A plate gripper's two jaws move in opposite directions, each on a toothed rack. One small wheel on the motor's shaft drives both racks from between them.

Datum: the motor's front face, along its shaft.
- Racks: stainless steel, module 0.5, 20° pressure angle, 5 mm wide, their middle at 10 mm, pitch lines 9 mm apart, teeth thinned by 0.04 mm.
- Shaft: 3 mm, 13.5 mm long, with a flat 1.2 mm from its axis, from 3 mm onward. Round it, a boss 10 mm across is 1.5 mm high.
- The motor goes in sideways with the wheel already fitted, into a 10.2 mm wide open notch in a wall that fills the first 6 mm.
- Torque 0.2 N m, briefly 0.4. Each jaw travels 28 mm, at up to 100 mm/s. A spring pulls one jaw shut with 12 to 21 N.
- Little backlash; quiet; no oiling in service.
- One per gripper, 300 a year.

Pitch lines 9 mm apart at module 0.5 fix 18 teeth. The outside is then 10 mm. The teeth begin 7.25 mm from the motor's face, clear of the wall, so only the motor's boss and the hub enter the notch. A full stroke is 28 / 4.5 rad, a little under one turn.

- The teeth are 5.5 mm wide, 0.25 mm more than the rack on each side. They are thinned by 0.04 mm, as the racks' are, which leaves 0.08 mm of running play at each rack.
- At 0.4 N m the racks share 89 N. If one jaw is caught alone, its rack takes all of that, and up to 21 N from the spring. By Lewis, over the rack's 5 mm, that is 110 / (5 × 0.5 × 0.31) = 142 MPa at the tooth's root, which half-hard brass bears: it yields at about 300 MPa.
- A hub 5.5 mm long fills the room between boss and teeth, with 0.25 mm to spare. It carries an M2 set screw, which bears on the shaft's flat.
- The hub is 7.6 mm across, just under the 7.75 mm root circle, so the hob runs out over it.

C360 brass cuts cleanly at this tooth size and runs dry against steel racks. The blank is turned, reamed and tapped from bar, then hobbed.

CAD program (CadQuery, mm):

```python
"""Gripper pinion. z = 0 is the rear face of the teeth, 7.25 mm ahead of the motor's front face; +z points away from the motor."""

import math
import cadquery as cq

MODULE, GEAR_TEETH, GEAR_W, GEAR_HUB_D, GEAR_HUB_L, GRIP_SHAFT_D = 0.5, 18, 5.5, 7.6, 5.5, 3


def polar(r, angle):
    return r * math.cos(math.radians(angle)), r * math.sin(math.radians(angle))


def involute(module, teeth, tip, shift=0, backlash=0, steps=1, pressure_angle=20):
    """A hobbed outline, with a groove on +x."""
    alpha, pitch = math.radians(pressure_angle), module * teeth / 2
    base, root = pitch * math.cos(alpha), pitch - module * (1.25 - shift)
    half = (math.pi * module / 2 - 2 * shift * module * math.tan(alpha) + backlash) / (2 * pitch)
    flank = []
    for k in range(steps + 1):
        r = root + (tip - root) * k / steps
        roll = math.acos(min(base / r, 1))
        flank.append((r, math.degrees(half + math.tan(roll) - roll - math.tan(alpha) + alpha)))
    return mirrored_grooves(flank[::-1], teeth)


def mirrored_grooves(flank, teeth):
    """A wheel's outline from one flank of a groove, given as (r, degrees) from the tip to the root."""
    groove = [(r, -a) for r, a in flank] + flank[::-1]
    return [polar(r, 360 * k / teeth + a) for k in range(teeth) for r, a in groove]


GEAR_R, GEAR_PLAY = MODULE * GEAR_TEETH / 2, 0.04

teeth = (
    cq.Workplane("XY")
    .polyline(involute(MODULE, GEAR_TEETH, GEAR_R + MODULE, 0, GEAR_PLAY, 4))
    .close()
    .extrude(GEAR_W)
)
hub = cq.Workplane("XY").circle(GEAR_HUB_D / 2).extrude(-GEAR_HUB_L)
bore = (
    cq.Workplane("XY", origin=(0, 0, -GEAR_HUB_L))
    .circle(GRIP_SHAFT_D / 2)
    .extrude(GEAR_HUB_L + GEAR_W)
)
cross_hole = cq.Workplane("YZ", origin=(0, 0, -GEAR_HUB_L / 2)).circle(2 / 2).extrude(GEAR_HUB_D)

result = teeth.union(hub).cut(bore).cut(cross_hole)
```
